Middle part of a two-pole circuit breaker's case: it insulates phase from neutral and locates the works. Datum, mm: x forward of the rail floor, y above the rail's centre, z from the middle plane towards phase.
- Cover and base: seams at z ±4.1; 2 mm rivets at (36.9, 27.2), (35.4, −25.3), (4.1, ±32.4)
- Phase works begin at z −2.4, neutral works at −3.65
- Carrier journal: 7 mm, at (42.5, 7.5)
- Toggle drum: 14 mm, at (56.6, −9.2)
- Terminal cages: 7.1 wide, at y ±31.9, z ±4.1; their screws are turned through 6.2 mm holes on those axes
- Magnet yoke: x 31 to 41, y −18.8 to −3.8
- Bimetal support: 1 mm leg centred on y 25.4, z 1.1 to 7.1, not to shift during wiring
- Rail: hook over the 1 mm upper lip, 17.5 above centre
- 4 kV impulse between poles; tools without side slides; 2,000,000 a year

The two poles leave 1.25 mm between them, so the web is 1.1 mm thick and lies off the middle plane. At the terminals the cages stand 8.2 − 7.1 = 1.1 mm apart. There the web steps over to the middle plane and thins to 0.9 mm. The carrier's journal passes through a 7.4 mm bore.

I mould it in flame-retardant PA6-GF30. Both seams run through the axes of the screw holes, so this part carries half of each hole and the tool opens straight.

Bushes 4 mm across stand round the four rivets, one of them open at the front, and reach 3 mm past each seam. They locate the shells and cover the joint between live parts and the steel. Ribs on the phase side locate the yoke. Those at the bimetal support must close on its leg without play, because a loose leg would move the trip point when a wire is tightened. Their draft opens the gap from 0.99 mm at the leg's inner edge to 1.06 mm at the seam, so plain ribs would barely touch the 1 mm leg at one edge and let it rock. Each gripping face therefore carries a pointed crush rib without draft. A facing pair stands 0.9 mm apart, or 2.4 mm where the 1.5 mm load plate lies under the leg, and so nips by 0.1 mm. The last 0.5 mm below the seam slopes back to lead the leg in. A 1 mm wall behind each screw head takes the driver's push.

CAD program (CadQuery, mm):

```python
"""Partition. Here x runs back from the rail floor, so it is the brief's x with its sign changed; v is the brief's y, and w its z."""

import cadquery as cq
from math import acos, atan2, cos, degrees, dist, radians, sin, tan


def polar(radius, angle, centre=(0, 0)):
    return centre[0] + radius * cos(radians(angle)), centre[1] + radius * sin(radians(angle))


def turned(point, angle, centre=(0, 0)):
    return polar(point[1], angle + 90, polar(point[0], angle, centre))


def bearing(start, end):
    return degrees(atan2(end[1] - start[1], end[0] - start[0])) % 360


def corner(first, second, opposite):
    """A triangle's angle between its first two sides."""
    return degrees(acos((first**2 + second**2 - opposite**2) / (2 * first * second)))


FRONT, NOSE_ROOT, SHOULDER, BACK = -60.5, -42.5, -39, 5.5
NOSE, END, HEEL = 22.5, 38.8, 36.9  # half heights
INSIDE, SEAM, WALL, RIB = 7.7, 4.1, 1.4, 1.1
WEB, TERMINAL_WEB = (-3.5, -2.4), 0.45
DRAFT = 0.6
PLAY = 0.1
RAIL_TOP, HOOK_TIP, LIP_SLOT = 17.6, 16.1, 1.1  # rail TH 35, EN 60715
BACK_NOTCH, MARKER_X, MARKER_WIDTH = (5.7, 28.8), -33.8, 3.9
WINDOW_V, WINDOW, WINDOW_T = 12, (3.4, 4.5), 2
HUB = (-56.6, -9.2)
RIVETS = [(-36.9, 27.2), (-35.4, -25.3), (-4.1, 32.4), (-4.1, -32.4), HUB]
RIVET_D = 2
BUSH_R, LAP, VENT_X = 2, 3, (-8.45, -6.75)  # bushes round the rivets and tongues lap the seams
HANDLE_OFF, THROW, HANDLE_REACH, HANDLE_ROOT, HANDLE_TIP = 223, 86, 12.3, 3.1, 1.95
DRUM_R = 7
PIVOT = (-42.5, 7.5)
CRANK_R, CRANK_ON = 4.8, 50.5  # at ON the toggle stands 22 degrees past dead centre
CATCH_AT = polar(10.1, 162)
EYE_R = 3.3
EYE_ON = 283
RESET = 9  # at OFF the link draws the catch back by this angle, so that the strut drops in behind its tooth
PLATE_W = 0.8
JOURNAL_R = 3.5
TIGHT = 0.04
NIP = 0.05  # of each crush rib
CRANK = polar(CRANK_R, CRANK_ON + THROW, HUB)
LATCHED_EYE, RESET_EYE = [polar(EYE_R, EYE_ON - back, CATCH_AT) for back in (0, RESET)]
LINK_LENGTH = dist(polar(CRANK_R, CRANK_ON, HUB), turned(LATCHED_EYE, 0, PIVOT))
SWING = bearing(PIVOT, CRANK) - corner(dist(PIVOT, CRANK), dist((0, 0), RESET_EYE), LINK_LENGTH) - bearing((0, 0), RESET_EYE)
OPENING_SPRING_D = 4
TOGGLE_SPRING = (0.4, 2.9, 4.75)  # wire, radius, turns
LATCH_SPRING = (0.35, 3.4, 3)
TOGGLE_SPRING_AT, LATCH_SPRING_AT, PEG_R = 30, 310, 1  # angle of the first leg
OPENING_SEAT, CLIP_SEAT = (-54, 0.5), (0, -32.2)


def peg(spring, start, along):
    """Where a peg bears on a torsion spring's first leg (along < 0) or last leg (along > 0)."""
    wire, radius, turns = spring
    return turned((radius + wire / 2 + PEG_R, along), start + (along > 0) * 360 * turns)


POST, POST_FOOT_R = peg(LATCH_SPRING, LATCH_SPRING_AT, -6.3), 1.6
TERMINAL_V, COLLAR_D, COLLAR_HEIGHT = 31.9, 8, 1
SCREW_D = 4
SCREW_LENGTH = 9
SCREW_HEAD = (7, 2.6)
DRIVER_D = 6.2
TONGUE_X = -20
TONGUE_T = 1.5
POCKET_V, POCKET_WALL, POCKET_BACK, MOUTH = (27.3, 35.65), 26.2, -13, 5.2
GUARD_END, GUARD_WIDTH = 10.35, 4  # the tail that shuts the mouth behind a raised cage
SLEEVE = (TONGUE_X + GUARD_END + 0.15, POCKET_V[1] - 1.5, 0.9)  # end, inner side and wall of its slot
SCREW_SEAT = TONGUE_X - TONGUE_T / 2 - SCREW_LENGTH
SOLENOID = (-35, -4.6)
YOKE_T = 0.8
YOKE_BACK = -40.6
YOKE_END = -31
YOKE_V = SOLENOID[1] + YOKE_T / 2
PHASE_SPAN = (1.7, 7)
NEUTRAL_SPAN = (-7.5, -3.7)
SUPPORT_V, SUPPORT_T = 25.4, 1
CALIBRATION = (-7.6, 27.4)
CALIBRATION_D = 2
CALIBRATION_HEAD = (3.8, 2)
CHUTE = (-12.9, -12.2)
CHEEK = (18.8, 8)
SHIELD, SHIELD_T = [(-22.3, -6.9, 1), (-3.5, -6.9, 1), (-3.5, 3.5, 1), (-14.5, 9.3, 1), (-22.3, 9.3, 1)], 1
CLIP_FRONT = -1.7
CLIP_GUIDE = -20.6  # the rail floor goes on to here and backs the clip's nose


def figure(*points, radius=0):
    """An anticlockwise polygon; a third number, or radius, rounds a corner."""
    outline = [(x, v, own[0] if own else radius) for x, v, *own in points]
    area = sum(a[0] * b[1] - b[0] * a[1] for a, b in zip(outline, outline[1:] + outline[:1]))
    return outline if area > 0 else outline[::-1]


def block(x0, x1, v0, v1, radius=0):
    return figure((x0, v0), (x1, v0), (x1, v1), (x0, v1), radius=radius)


def bends(outline):
    """Each corner's point, rounding, inward normals before and after it, mitre, and 1 if it juts out or -1 if it is hollow."""
    found = []
    for i, (x, v, rounding) in enumerate(outline):
        last, following = outline[i - 1], outline[(i + 1) % len(outline)]
        before = cq.Vector(last[1] - v, x - last[0], 0).normalized()
        after = cq.Vector(v - following[1], following[0] - x, 0).normalized()
        mitre = (before + after) * (1 / (1 + before.dot(after)))
        hand = 1 if before.cross(after).z > 0 else -1
        found.append((cq.Vector(x, v, 0), rounding, before, after, mitre, hand))
    return found


def inset(outline, by):
    """The outline with every side moved in."""
    moved = []
    for point, rounding, _, _, mitre, hand in bends(outline):
        place = point + mitre * by
        moved.append((place.x, place.y, rounding - hand * by if rounding else 0))
    return moved


def roundings(outline, w):
    """Start, middle and end of each corner's arc, or the one point of a sharp corner."""
    arcs = []
    for point, rounding, before, after, mitre, hand in bends(outline):
        centre = point + mitre * (hand * rounding) + cq.Vector(0, 0, w)
        if rounding:
            arcs.append([centre - way * (hand * rounding) for way in (before, (before + after).normalized(), after)])
        else:
            arcs.append([centre])
    return arcs


def flat(arcs):
    """The plane face inside a ring of roundings."""
    edges = []
    for arc, following in zip(arcs, arcs[1:] + arcs[:1]):
        if len(arc) == 3:
            edges.append(cq.Edge.makeThreePointArc(*arc))
        edges.append(cq.Edge.makeLine(arc[-1], following[0]))
    return cq.Face.makeFromWires(cq.Wire.assembleEdges(edges))


def prism(outline, start, end, draft=DRAFT):
    """The outline at w = start, extruded to w = end and narrowing on the way."""
    root = roundings(outline, start)
    if not draft:
        return cq.Workplane(obj=cq.Solid.extrudeLinear(flat(root), cq.Vector(0, 0, end - start)))
    narrowed = inset(outline, abs(end - start) * tan(radians(draft)))
    tip = roundings(narrowed, end)
    faces = [flat(root), flat(tip)]
    for i in range(len(outline)):
        side = [root[i - 1][-1], root[i][0], tip[i][0], tip[i - 1][-1]]
        faces.append(cq.Face.makeFromWires(cq.Wire.makePolygon(side, close=True)))
    for (point, rounding, before, after, mitre, hand), (_, _, tip_rounding) in zip(bends(outline), narrowed):
        if rounding:
            (low, low_r), (high, high_r) = sorted([(start, rounding), (end, tip_rounding)])
            centre = point + mitre * (hand * rounding)
            first = before * -1 if hand > 0 else after
            cone = cq.Solid.makeCone(low_r, high_r, high - low, angleDegrees=degrees(before.getAngle(after)))
            cone = cone.moved(cq.Location((centre.x, centre.y, low), (0, 0, 1), degrees(atan2(first.y, first.x))))
            faces += [face for face in cone.Faces() if face.geomType() == "CONE"]
    return cq.Workplane(obj=cq.Solid.makeSolid(cq.Shell.makeShell(faces)))


def pin(centre, radius, start, end, draft=DRAFT):
    """A round prism."""
    tip = radius - abs(end - start) * tan(radians(draft))
    (low, low_r), (high, high_r) = sorted([(start, radius), (end, tip)])
    return cq.Workplane(obj=cq.Solid.makeCone(low_r, high_r, high - low, cq.Vector(centre[0], centre[1], low)))


def case_outline():
    clip_way, seat = CLIP_FRONT - 0.15, CLIP_SEAT[1]
    return figure((FRONT, NOSE, 0.8), (FRONT, -NOSE, 0.8), (NOSE_ROOT, -NOSE), (SHOULDER, -26), (SHOULDER, -END, 0.8),
                  (-10.6, -END), (-4.1, -HEEL), (clip_way, -HEEL),
                  (clip_way, seat - WALL), (1.7, seat - WALL), (1.7, seat), (clip_way, seat),  # the clip spring's seat
                  (clip_way, CLIP_GUIDE), (0, CLIP_GUIDE), (0, RAIL_TOP),
                  (LIP_SLOT, RAIL_TOP), (1.5, HOOK_TIP), (BACK, HOOK_TIP, 0.8), (BACK, HEEL, 1), (-4.1, HEEL), (-10.6, END),
                  (SHOULDER, END, 0.8), (SHOULDER, 26), (NOSE_ROOT, NOSE))


def edge_notches(start, end):
    """What runs across the whole width: the handle's way between its two stops, the drum's room, and three grooves."""
    flank = [(0, HANDLE_ROOT + 0.03), (HANDLE_REACH, HANDLE_TIP + 0.03)]
    way = figure(*[turned(p, HANDLE_OFF, HUB) for p in flank],
                 *[turned((x, -y), HANDLE_OFF - THROW, HUB) for x, y in reversed(flank)])
    markers = [block(MARKER_X - MARKER_WIDTH / 2, MARKER_X + MARKER_WIDTH / 2, v - 0.4, v + 0.4) for v in (END, -END)]
    return [pin(HUB, DRUM_R + 0.3, start, end, -DRAFT), pin(BACK_NOTCH, 1.2, start, end, -DRAFT),
            *[prism(notch, start, end, -DRAFT) for notch in (way, *markers)]]


def main_room():
    front, nose, back, channel = FRONT + WALL, NOSE - WALL, BACK - WALL, POCKET_BACK + RIB
    end, inner, wall = SLEEVE
    duct = [(channel, POCKET_WALL), (channel, inner - wall), (end + wall, inner - wall), (end + wall, 36.6, 0), (-6.45, 36.1, 0), (-6.45, 29.5, 2.2)]
    return figure((front, nose), (front, -nose), (YOKE_END + 1, -nose, 0), (YOKE_END + 1, -NOSE, 0), (-32.4, -NOSE), (-32.4, -POCKET_WALL),
                  *[(x, -v, *own) for x, v, *own in duct], (-3.2, -29.5), (-3.2, -18.6, 0), (-1, -18.6, 0), (-1, 18.6, 0),
                  (back, 18.6, 0), (back, 26.3), (3.1, 27.5), (3.1, 30.1), (back, 31.3), (back, 35.5), (-1.2, 35.5),
                  (-1.2, 29.5, 2.2), *reversed(duct), (-32.5, POCKET_WALL), (-34.4, 24.3), (-38.7, 24.3), (-41.9, nose), radius=0.5)


def terminal_pockets():
    """For cage and screw head; the wall between them takes the screwdriver's push."""
    head, shank = SCREW_HEAD[0] / 2 + 0.15, SCREW_D / 2 + 0.25
    pockets = []
    for end in 1, -1:
        v = end * TERMINAL_V
        pockets += [block(SCREW_SEAT + RIB, POCKET_BACK, end * POCKET_V[0], end * POCKET_V[1]),
                    block(SCREW_SEAT, TONGUE_X, v - shank, v + shank),
                    block(SCREW_SEAT - SCREW_HEAD[1] - 0.25, SCREW_SEAT + PLAY, v - head, v + head)]
    return pockets


def corner_cores():
    return [block(SHOULDER + WALL, -34.2, 36, 37.4, 0.4), block(SHOULDER + WALL, -34.2, -37.4, -36, 0.4),
            figure((-41.2, -22.2), (-36.8, -22.2), (-38.7, -24.7), radius=0.5)]


def seam_tongues(side):
    """They stand on the partition and enter a shell: a bush round each rivet but the toggle's, and a lap round each cage's guard."""
    end, inner, wall = SLEEVE
    outer = POCKET_V[1]
    x, v = RIVETS[0]
    seam, top = side * SEAM, side * (SEAM + LAP)
    lap = figure((POCKET_BACK, outer), (end, outer), (end, inner), (end + wall, inner), (end + wall, outer + wall), (POCKET_BACK, outer + wall))
    opposite = figure(*[(a, -b) for a, b, _ in lap])
    bushes = cq.Workplane("XY", origin=(0, 0, seam)).pushPoints(RIVETS[1:4]).circle(BUSH_R).extrude(side * LAP)
    flattened = (
        cq.Workplane("XY", origin=(x, v, seam)).circle(BUSH_R).extrude(side * LAP)
        .intersect(prism(block(x - 0.9, 0, 0, TERMINAL_V - DRIVER_D / 2), seam, top, 0))  # flat toward shoulder and screw hole
    )
    return [prism(lap, seam, top, 0), prism(opposite, seam, top, 0), bushes, flattened]


def rivet_ways():
    """Through the partition and its bushes; they widen from the parting."""
    return [pin(at, (RIVET_D + PLAY) / 2, sum(WEB) / 2, side * (SEAM + LAP), -DRAFT) for at in RIVETS[:4] for side in (1, -1)]


def phase_walls():
    """The calibration screw's pocket, and the baffle between chute and line plate."""
    (x, v), half, height = CALIBRATION, CALIBRATION_HEAD[0] / 2 + 0.2, CALIBRATION_HEAD[1] + PLAY / 2
    baffle = figure((-19, -26.7), (-17.8, -26.7), (-17.8, -22, 2.2), (-25.8, -22), (-25.8, -17.8), (-27, -17.8), (-27, -23.2, 1), (-19, -23.2, 1))
    return (
        prism(block(POCKET_BACK + 0.5, x + half + RIB, POCKET_WALL, v + height + RIB), WEB[1], SEAM)
        .cut(prism(block(x - half, x + half, v, v + height), WEB[1], SEAM, -DRAFT))
        .cut(prism(block(POCKET_BACK + RIB, x - half - RIB, v, v + height + RIB + 1), WEB[1], SEAM, -DRAFT))
        .union(prism(baffle, WEB[1], SEAM))
    )


def seam_openings(side):
    """Screw holes, wire mouths, plate slots and vents that are halved by a seam."""
    seam = side * SEAM
    plate_edge = PHASE_SPAN[0] - PLAY / 2 if side > 0 else NEUTRAL_SPAN[1] + PLAY / 2
    face = TONGUE_X + TONGUE_T / 2
    openings = []
    for end in 1, -1:
        driver_way = cq.Solid.makeCylinder(DRIVER_D / 2, SCREW_SEAT - NOSE_ROOT,
                                           cq.Vector(SCREW_SEAT, end * TERMINAL_V, seam), cq.Vector(-1, 0, 0))
        mouth = figure((face, end * 35), (face + MOUTH, end * 35), (face + MOUTH, end * 37), (face + MOUTH + 1, end * 40),
                       (face - 1, end * 40), (face, end * 37))
        openings += [
            cq.Workplane(obj=driver_way),
            prism(mouth, seam, seam - side * MOUTH / 2, 0),
            prism(block(POCKET_BACK - 1, SLEEVE[0], end * SLEEVE[1], end * POCKET_V[1]), seam, seam - side * (GUARD_WIDTH / 2 + 0.25), 0),
            prism(block(face - TONGUE_T - PLAY, face + PLAY, end * 26, end * 27.5), seam, plate_edge, 0),
        ]
    if side > 0:
        screw_way = cq.Solid.makeCylinder((CALIBRATION_D + PLAY) / 2, END - POCKET_WALL,
                                          cq.Vector(CALIBRATION[0], POCKET_WALL, seam), cq.Vector(0, 1, 0))
        openings.append(cq.Workplane(obj=screw_way))
        openings.append(prism(block(*VENT_X, -40, -35), seam, seam - 6))  # arc vents
    return openings


def arc_beds():
    """The low frame that seats a chute cheek and an arc shield."""
    floor, top = WEB[1], WEB[1] + SHIELD_T
    (x, v), length, width = CHUTE, CHEEK[0] + 2 * PLAY, CHEEK[1] + 2 * PLAY
    frame = figure((-23.7, -17.4, 1), (-0.5, -17.4), (-0.5, 3.5), (-14.2, 10.7, 1), (-23.7, 10.7, 1))
    return (
        prism(frame, floor, top)
        .cut(prism(inset(figure(*SHIELD), -0.3), floor, top, -DRAFT))  # the tile is used as fired
        .cut(prism(block(x - length / 2, x + length / 2, v - width / 2, v + width / 2), floor, top, -DRAFT))
    )


def outside_half(seam):
    """Half the partition before it is hollowed; it parts in the middle of its web."""
    parting = sum(WEB) / 2
    half = prism(case_outline(), parting, seam)
    for notch in edge_notches(parting, seam):
        half = half.cut(notch)
    for v in TERMINAL_V, -TERMINAL_V:
        half = half.union(prism(block(SHOULDER - COLLAR_HEIGHT, SHOULDER + 0.5, v - COLLAR_D / 2, v + COLLAR_D / 2, 0.5), parting, seam))
    return half


def opening_spring_seat():
    x, v = OPENING_SEAT
    seat = OPENING_SPRING_D / 2 + PLAY
    floor, top = WEB[1], 2.2
    return (
        prism(block(x - RIB, x + 1.5, v - seat - RIB, v + seat + RIB), floor, top)
        .cut(prism(block(x, x + 2, v - seat, v + seat), floor, top, -DRAFT))
        .cut(pin(HUB, DRUM_R + 0.25, floor, top, -DRAFT))
    )


def crush_rib(x, face, way):
    """A ridge that nips the metal whose face it meets; it has no draft, so that it nips evenly, but slopes back at the seam to lead the metal in."""
    tip, lead_in = face - way * NIP, SEAM - 0.5
    ridge = figure((x, tip), (x + 0.5, tip + way * 0.5), (x - 0.5, tip + way * 0.5))
    return prism(ridge, WEB[1], lead_in, 0).union(prism(ridge, lead_in, SEAM, 10))


def phase_ribs():
    """Ribs on the phase side of the web."""
    floor = WEB[1]
    yoke_back, yoke_top = YOKE_BACK - YOKE_T / 2 - PLAY, YOKE_V + YOKE_T / 2 + PLAY
    stop = turned(POST, SWING, PIVOT)[0] + POST_FOOT_R
    over, under = [SUPPORT_V + way * (SUPPORT_T / 2 - TIGHT) for way in (1, -1)]
    walls = [
        figure((-3.5, -19), (-0.5, -19), (-0.5, 18.1), (4.5, 18.1), (4.5, 27.2), (-1.6, 27.2), (-1.6, over), (0.4, over),
               (0.4, over + 0.15), (2.9, over + 0.15), (2.9, 19.65), (-2.2, 19.65), (-2.2, -17.45), (-3.5, -17.45)),  # the skirt's foot
        # These grip load plate and bimetal support with their crush ribs, so that wiring leaves the trip point alone
        block(-17.4, -14.4, over, POCKET_WALL + 0.5),
        block(-17.6, -12.6, under - TONGUE_T - RIB, under - TONGUE_T),
        block(-4.25, -3.15, -19.5, -16.4),  # holds the runner
        block(-26.6, -23.6, -1.3, 0),  # under the fixed contact
        block(-26.5, -25, -POCKET_WALL - 0.5, -25.15),  # under the line plate
        figure((yoke_back - RIB, -21.5), (yoke_back, -21.5), (yoke_back, yoke_top), (stop + RIB, yoke_top),
               (stop + RIB, yoke_top + RIB), (yoke_back - RIB, yoke_top + RIB)),
        block(YOKE_END + PLAY, YOKE_END + PLAY + RIB, -21.5, -17.5),
        block(FRONT + 1, FRONT + 3, WINDOW_V - 3.8, WINDOW_V + 3.8),
    ]
    return [arc_beds(), phase_walls(), *[prism(wall, floor, SEAM) for wall in walls],
            pin((-0.6, under - 1), 1, floor, SEAM),  # grips the bimetal support with its crush rib
            pin((-16.3, 11.3), 1.5, floor, SEAM),  # holds the runner
            prism(block(stop, stop + 2.2, yoke_top, 0.8), floor, PLATE_W),  # the carrier's stop
            opening_spring_seat(),
            crush_rib(-16, over + TIGHT, 1), crush_rib(-16, under - TIGHT - TONGUE_T, -1),  # on the support and the load plate under it
            crush_rib(-0.6, over + TIGHT, 1), crush_rib(-0.6, under - TIGHT, -1)]  # on the support alone


def window_section(play=0, through=0):
    x = FRONT + WINDOW_T / 2
    length, width = WINDOW_T + 2 * through, WINDOW[0] + play
    flange_x, flange_t, flange = x + WINDOW_T / 4, WINDOW_T / 2 + play, WINDOW[0] + 2 + play
    return [block(x - length / 2, x + length / 2, WINDOW_V - width / 2, WINDOW_V + width / 2),
            block(flange_x - flange_t / 2, flange_x + flange_t / 2, WINDOW_V - flange / 2, WINDOW_V + flange / 2)]


part = outside_half(SEAM).union(outside_half(-SEAM))
for side, floor in (1, WEB[1]), (-1, WEB[0]):
    part = part.cut(prism(main_room(), side * SEAM, floor))
    for hollow in terminal_pockets() + corner_cores():
        part = part.cut(prism(hollow, side * SEAM, side * TERMINAL_WEB))
    for tongue in seam_tongues(side):
        part = part.union(tongue)
for way in rivet_ways():
    part = part.cut(way)
for rib in phase_ribs():
    part = part.union(rib)
for side in 1, -1:
    for opening in seam_openings(side):
        part = part.cut(opening)

skirt = figure((-4.15, -18.5), (-1.1, -18.5), (-1.1, 19.5), (-2.1, 19.5), (-2.1, -17.55), (-4.15, -17.55))
part = part.union(prism(skirt, SEAM, 6.4, 0))
skirt = figure((-2.1, 18.7), (4, 18.7), (4, 26.2), (3.2, 27.1), (-1.5, 27.1), (-1.5, 26.1), (3, 26.1), (3, 19.6), (-2.1, 19.6))
part = part.union(prism(skirt, SEAM, SEAM + LAP, 0))  # round the bimetal's foot

face = TONGUE_T / 2 + PLAY
for rib in (block(-27, TONGUE_X - face - 1.5, -1.1, 0.15), block(TONGUE_X + face, TONGUE_X + face + RIB, -6, -2),
            block(TONGUE_X - face - RIB, TONGUE_X - face, -8, -4), block(-27.5, -23.5, 22.85, 24.35)):
    part = part.union(prism(rib, WEB[0], -INSIDE + 2 * PLAY))
spring_peg = turned(peg(TOGGLE_SPRING, TOGGLE_SPRING_AT, 8.2), 0, HUB)
part = part.union(pin(spring_peg, PEG_R, WEB[0], -INSIDE + 2 * PLAY))

part = part.cut(cq.Workplane("XY", origin=(PIVOT[0], PIVOT[1], WEB[0])).circle(JOURNAL_R + 0.2).extrude(WEB[1] - WEB[0]))
for section in window_section(PLAY, through=1.5):
    part = part.cut(prism(section, SEAM, SEAM - WINDOW[1] - PLAY / 2))

result = part
```
